As a thin alumina rod rises out of a furnace, it has to pick up a loose cap and carry it along. Design the piece on the rod that does this; 20 a year.

The rod is 8 mm thick, vertical, and may turn at up to 80 rpm. It has a cross hole for a ceramic pin, 2 mm thick and 16 long; take that hole's axis as z = 0. The cap weighs 5 N. It bears on you by an alumina ring with a bore of 20 and an outside of 32, at the top of a recess 32.6 wide that is open below and reaches 36 below the ring. The lifting face must lie at z = -3.5. The cap can sit a little off centre when you meet it and should be centred as it is lifted.

At the bottom of the stroke the piece hangs just above a lead oxide melt, in a furnace that may reach 1700 °C.

Metal other than platinum would not last above that melt, so the collar is alumina like the rod, and heats and grows with it. It is pressed and fired. Then the bore is ground to 8.1 for a thin film of ceramic cement, and a 2.1 hole is diamond-drilled for the pin. The pin holds it even if the cement cracks.

The flange is 28 across. It overlaps the ring's 20 mm bore by 4 mm all round and keeps 2.3 mm from the recess. It is 6 thick, ample for 5 N in a brittle material.

Above it stands a boss of 19, which centres the ring to half a millimetre. The boss is 10 high, and its top 3 mm taper to 13, which alone would find a ring 3.5 mm off centre. But the flange is in the recess before the boss reaches the ring, so the cap may sit at most 2.3 mm off. The pin's hole lies in the boss 3.5 above the flange, and the 16 mm pin ends inside its 19.

CAD program (build123d, mm):

```python
"""Rod collar. Cemented and pinned on the seed rod. Its flange lifts the port cap, and its boss centres it.
Here z = 0 is the flange's underside; the pin hole's axis, the brief's z = 0, lies at 9.5."""

from build123d import *

SEED_D = 8
PIN_D = 2
COLLAR_FLANGE = (28, 6)
COLLAR_BOSS = (19, 16)
COLLAR_LEAD = 3
COLLAR_PIN = 9.5
SEED_SEAT = SEED_D + 0.1
PIN_HOLE = PIN_D + 0.1
X = Vector(1, 0, 0)
Z = Vector(0, 0, 1)
CUT = Mode.SUBTRACT
LEAD_IN = 0.5


def drill(points, d, depth, way=-Z):
    add([Solid.make_cylinder(d / 2, depth, Plane(origin=Vector(p), z_dir=way)) for p in points], mode=CUT)


def outline(*points):
    """A face through points (u, v) or (u, v, corner radius); a negative radius is a chamfer."""
    with BuildSketch(mode=Mode.PRIVATE) as sketch:
        flat = [tuple(p[:2]) for p in points]
        area = sum(a[0] * b[1] - a[1] * b[0] for a, b in zip(flat, flat[1:] + flat[:1]))
        Polygon(*(flat if area > 0 else flat[::-1]), align=None)
        for u, v, radius in (p for p in points if len(p) == 3):
            (fillet if radius > 0 else chamfer)(sketch.vertices().sort_by_distance((u, v, 0))[0], abs(radius))
    return sketch.face()


def turn(*profile, mode=Mode.ADD):
    """Revolves points (diameter, z) or (diameter, z, corner radius) about z."""
    revolve(Plane.XZ * outline(*[(p[0] / 2, *p[1:]) for p in profile]), Axis.Z, mode=mode)


def collar_blank(bore):
    with BuildPart(mode=Mode.PRIVATE) as blank:
        (d, t), (boss, high) = COLLAR_FLANGE, COLLAR_BOSS
        turn((bore, 0), (d, 0, -1), (d, t, -LEAD_IN), (boss, t), (boss, high, -COLLAR_LEAD), (bore, high))
    return blank.part


with BuildPart() as collar:
    add(collar_blank(SEED_SEAT))
    drill([(COLLAR_BOSS[0] / 2, 0, COLLAR_PIN)], PIN_HOLE, COLLAR_BOSS[0], -X)

result = collar.part
```
